We want to take a robot's wrist off its forearm from outside, without taking a joint apart. Only the cap of J4, the wrist's first joint, is opened, to unplug the cable harness. Design the piece that stays on the wrist and makes this possible. Quantity: 200 a year.

The wrist's face is z = 0. It has a pilot bore of 54 mm, 4.5 mm deep, eight M3 threads on a 64 mm circle, the first at 22.5°, and a 3 mm dowel on that circle at 90°. The threads take 5 mm of screw.

The forearm is a tube, 80 mm outside, with a 74 mm seat 27 mm deep. Its end meets the wrist's face. Four countersunk M3 × 10 screws come in through its 3 mm wall at z = 13, at 45° and every 90°.

A cable harness with plugs passes through the middle and must not meet a screw's tip. The wrist can bend the connection with up to 33 N m and twist it with up to 28.

The tube hides the wrist's own screws, so the plug takes two sets: long ones along its axis, put in before it enters the tube, and short ones across, put in last.

It is turned from 6061. A 53.9 mm pilot, 3 mm long, centres it on the wrist. The body is 73.96 mm across and 25 mm long, a sliding fit that carries the bending on its length, so the cross screws only hold and drive it. The 28 N m twist puts 28,000 / 37 / 4 = 189 N on each.

The inside is opened to 56 mm behind a 5 mm floor with a 46 mm hole for the harness. The 9 mm wall left over carries the eight 3.4 mm holes and gives M3 × 30 screw heads a seat at the far end. It also gives the cross screws about 7 mm of thread, and their tips end nearly 2 mm short of the harness's room. The cross threads lie midway between the long holes.

The model, in CadQuery:

```python
"""Forearm plug. Screwed to the neck of J4. It slides into the forearm's tube and is screwed to it from outside; once the harness is unplugged under J4's cap, the wrist comes off whole."""

import math
import cadquery as cq

SMALL_M3_CLEARANCE = 3.4
SMALL_BOLTS, SMALL_PCD, SMALL_PILOT, SMALL_DOWEL = 8, 64, 54, 3  # output interface
PILOT_L = 3
FIT, PILOT_FIT = 0.04, 0.1  # taken off a shaft, and off a wide pilot, that slips into its bore
FORE_TUBE_D = 80
FORE_TUBE_BORE = 74
PLUG_SPIGOT = 25
PLUG_FLOOR = 5
PLUG_ROOM = 56
PLUG_BORE = 46
WRIST_SCREW_AT = 13
WRIST_SCREW_HOLE = 3
QUARTERS = (45, 135, 225, 315)

pilot = (
    cq.Workplane("XY")
    .circle((SMALL_PILOT - PILOT_FIT) / 2)
    .extrude(-PILOT_L)
    .faces("<Z")
    .edges()
    .chamfer(0.4)
)

plug = (
    cq.Workplane("XY")
    .circle((FORE_TUBE_BORE - FIT) / 2)
    .extrude(PLUG_SPIGOT)
    .faces(">Z")
    .edges()
    .chamfer(0.6)
    .union(pilot)
    .faces(">Z")
    .workplane(origin=(0, 0, 0))
    .hole(PLUG_ROOM, PLUG_SPIGOT - PLUG_FLOOR)
    .faces(">Z")
    .workplane(origin=(0, 0, 0))
    .hole(PLUG_BORE)
    .edges(cq.selectors.RadiusNthSelector(0))  # both ends of the bore
    .chamfer(0.5)
)

# clearance holes and the dowel hole of the joint's output
plug = (
    plug.faces(">Z")
    .workplane(origin=(0, 0, 0))
    .polarArray(SMALL_PCD / 2, 180 / SMALL_BOLTS, 360, SMALL_BOLTS)
    .hole(SMALL_M3_CLEARANCE)
    .faces(">Z")
    .workplane(origin=(0, 0, 0))
    .pushPoints([(0, SMALL_PCD / 2)])
    .hole(SMALL_DOWEL + 0.02)
)

# screws through the forearm's tube
for angle in QUARTERS:
    a = math.radians(angle)
    outward = cq.Plane(origin=(0, 0, WRIST_SCREW_AT), xDir=(0, 0, 1), normal=(math.cos(a), math.sin(a), 0))
    plug = plug.cut(cq.Workplane(outward).circle(WRIST_SCREW_HOLE / 2).extrude(FORE_TUBE_D / 2))

result = plug
```
